We must fix a tool plate to a piston rod at an exact distance, with no setting gauge, and still let the rod sit up to 0.25 mm off centre. Design the front half of that joint.

The plate has a recess 26 mm wide and 6 deep. Its floor is z = 0 and its tool face z = 6. Through the floor goes a 14.5 mm hole, with a 0.5 mm chamfer at the top. A lock nut bears on the plate's back at z -8. The rod, threaded M10 x 1.25, must end at z 2.5.

Tightening is from the front, with a socket wrench at 15 N m, for about 7.5 kN of clamp. Nothing may rise above the tool face. We need 4,000 a year, good from -20 to 80 °C.

A blind thread can set the distance by itself: the sleeve bottoms on the rod's end. Its floor therefore lies at z 2.5, inside the head, with a thread relief 2 mm long before it so that the rod seats fully.

The shank is 14 mm across, which gives the 0.25 mm of freedom. At 7.6 mm long it stops 0.4 mm short of the lock nut, so the clamp goes into the plate. In the shank, 7,500 / 75 mm² gives about 100 MPa. Only 1.5 mm of floor remains between the rod's end and the dished top, so the tightening torque needs a test.

The hexagon is 17 mm across flats and 5 thick. It stays 1 mm below the tool face and leaves about 3 mm around its corners for a socket. Fully off centre, the head still overlaps the chamfered hole by 0.5 mm at the flats.

I turn it from hexagon bar in 11SMnPb30 and zinc plate it. Shoulder, floor and thread are cut in one chucking.

The model, in CadQuery:

```python
"""Coupling sleeve. The underside of its head lies on z = 0."""

import math
import cadquery as cq

MOUTH = 0.3  # chamfer at the mouths of bores and seats
ROD_THREAD = 10
NUT_SINK_D = 10.6
COUPLING_AF = 17
COUPLING_HEAD_T = 5
COUPLING_FACE_D, COUPLING_CHAMFER_ANGLE = 16.5, 30
COUPLING_DISH_D, COUPLING_DISH_DEPTH = 12, 1
COUPLING_D, COUPLING_L, COUPLING_CHAMFER = 14, 7.6, 0.4  # its shank ends short of the lock nut
COUPLING_FLOOR_Z = 2.5  # where the rod's end bears, from the head's underside
COUPLING_RELIEF_D, COUPLING_RELIEF_W = 10.4, 2  # run-out of the thread


def half_section(*corners):
    """The half section of a round piece, from corners given as (diameter, z)."""
    return cq.Workplane("XZ").polyline([(d / 2, z) for d, z in corners]).close()


def seat(d, depth, mouth=MOUTH):
    """What a flat-bottomed seat with a chamfered mouth takes away below z = 0."""
    return half_section((0, 0), (d + 2 * mouth, 0), (d, -mouth), (d, -depth), (0, -depth)).revolve(360, (0, 0, 0), (0, 1, 0))


def chamfer_reach(length, angle):
    """How much the diameter grows over that length of a hexagon's chamfer."""
    return 2 * length / math.tan(math.radians(angle))


c, top, sink = COUPLING_CHAMFER, COUPLING_HEAD_T, (NUT_SINK_D - ROD_THREAD) / 2
relief = COUPLING_FLOOR_Z - COUPLING_RELIEF_W

head_cone = half_section(
    (0, 0), (COUPLING_FACE_D + chamfer_reach(top, COUPLING_CHAMFER_ANGLE), 0), (COUPLING_FACE_D, top), (0, top)
).revolve(360, (0, 0, 0), (0, 1, 0))
shank = half_section(
    (0, -COUPLING_L), (COUPLING_D - 2 * c, -COUPLING_L), (COUPLING_D, c - COUPLING_L), (COUPLING_D, 0), (0, 0)
).revolve(360, (0, 0, 0), (0, 1, 0))
# Blind thread, with its relief at the floor
bore = half_section(
    (0, -COUPLING_L), (NUT_SINK_D, -COUPLING_L), (ROD_THREAD, sink - COUPLING_L), (ROD_THREAD, relief),
    (COUPLING_RELIEF_D, relief), (COUPLING_RELIEF_D, COUPLING_FLOOR_Z), (0, COUPLING_FLOOR_Z)
).revolve(360, (0, 0, 0), (0, 1, 0))

result = (
    cq.Workplane("XY")
    .polygon(6, COUPLING_AF / math.cos(math.radians(30)))
    .extrude(top)
    .intersect(head_cone)
    .union(shank)
    .cut(bore)
    .cut(seat(COUPLING_DISH_D, COUPLING_DISH_DEPTH).translate((0, 0, top)))
)
```
